An encoder board 17.2 mm across lies on a ledge in a round well, and this lid closes the well, keeps the board down and holds its four 0.8 mm wires against a pull. Taking the well's axis and the board's upper face as datum, the well is 17.7 mm across at its rim, 2.7 mm up; the wires leave over a tab of the board through a 5 mm slot at −55°; and two 2.2 mm screws with 4.2 mm heads stand 13.4 mm out at 125° and −105°, on bosses that end 1.3 mm below the datum. The well is 20 mm across outside, and toward each screw its wall has a notch 5.1 mm wide and 1.5 mm deep from the rim. Household dust and damp reach it, the screw heads may not stand above the rim, and 500,000 are needed a year.

Two screws have to do three jobs: close the well, hold the board and grip the wires. The lid is one PC-ABS moulding, a shallow cup with 1.2 mm walls whose rim stops 0.15 mm above the board. The rim keeps the board on its ledge without bending it.

Over the slot a short bar ends 0.55 mm above the board. The 0.8 mm wires are squeezed by 0.25 mm there, and they press the board's tab down in turn. That grips the wires without a separate clamp.

The ears reach down 4 mm to the bosses. Each has a 4.5 mm recess that leaves 1.2 mm under the screw's head, so a head 1.8 mm high stays below the rim.

The part in CadQuery (millimetres):

```python
"""Right lid. The well's axis is at X = 54, Y = 0, and the board's upper face at Z = 34.3; +Z points out of the well."""

import math
import cadquery as cq

DRAFT = 1  # degrees on short moulded walls
MOTOR_AT = (54, 0)
WELL_R = 10
WELL_Z = 37
WELL_BORE_R = 8.8
SLOT_ANGLE = -55  # where the encoder's wires leave
WIRE_SLOT_W = 5
WIRE_SQUEEZE = 0.25  # by the lid, on their insulation
EAR_ANGLES = (125, -105)
EAR_R = 13.4
EAR_D = 6.4
EAR_Z = 33
LID_T = 1.2
LID_PLAY = 0.15
SCREW_CLEAR_D = 2.4
SCREW_HEAD_ROOM_D = 4.6
LID_SEAT_Z = 34.2
BOARD_T = 1
BOARD_Z = 33.3  # the ledge that it lies on
SIGNAL_WIRE_D = 0.8  # 28 AWG


def polar(r, angle, about=(0, 0)):
    return about[0] + r * math.cos(math.radians(angle)), about[1] + r * math.sin(math.radians(angle))


EARS_AT = [polar(EAR_R, angle, MOTOR_AT) for angle in EAR_ANGLES]


def disc(at, d, start, end, taper=DRAFT):
    """A disc from the height start to end; it narrows on the way by its taper."""
    return cq.Workplane("XY", origin=(*at, start)).circle(d / 2).extrude(end - start, taper=taper)


def bar(angle, near, far, width, start, end):
    """A strip along a ray from the well's axis, from the height start to end; it narrows on the way."""
    return (
        cq.Workplane("XY", origin=(*MOTOR_AT, start))
        .transformed(rotate=(0, 0, angle))
        .center((near + far) / 2, 0)
        .rect(far - near, width)
        .extrude(end - start, taper=DRAFT)
    )


def make_right_lid():
    r, board_top = WELL_BORE_R - 0.05, BOARD_Z + BOARD_T
    lid = (
        disc(MOTOR_AT, 2 * r, WELL_Z, board_top + LID_PLAY)  # its rim keeps the board on the ledge
        .cut(disc(MOTOR_AT, 2 * (r - LID_T), board_top, WELL_Z - LID_T))
        .cut(bar(SLOT_ANGLE, 0, WELL_R, WIRE_SLOT_W, board_top, WELL_Z - LID_T))
    )
    for angle, reach in (*((angle, EAR_R) for angle in EAR_ANGLES), (SLOT_ANGLE, WELL_R - 0.3)):
        lid = lid.union(bar(angle, 0, reach, WIRE_SLOT_W - 0.2, WELL_Z, WELL_Z - LID_T))
    # this bar presses the wires onto the board's tab, and so the board onto its ledge
    lid = lid.union(
        bar(SLOT_ANGLE, WELL_R - 1.6, WELL_R - 0.4, WIRE_SLOT_W - 0.4, WELL_Z - LID_T, board_top + SIGNAL_WIRE_D - WIRE_SQUEEZE)
    )
    for at in EARS_AT:
        lid = (
            lid.union(disc(at, EAR_D, WELL_Z, EAR_Z))
            .cut(disc(at, SCREW_HEAD_ROOM_D - 0.1, WELL_Z, LID_SEAT_Z))
            .cut(disc(at, SCREW_CLEAR_D, WELL_Z, EAR_Z, 0))
        )
    return lid


result = make_right_lid()
```
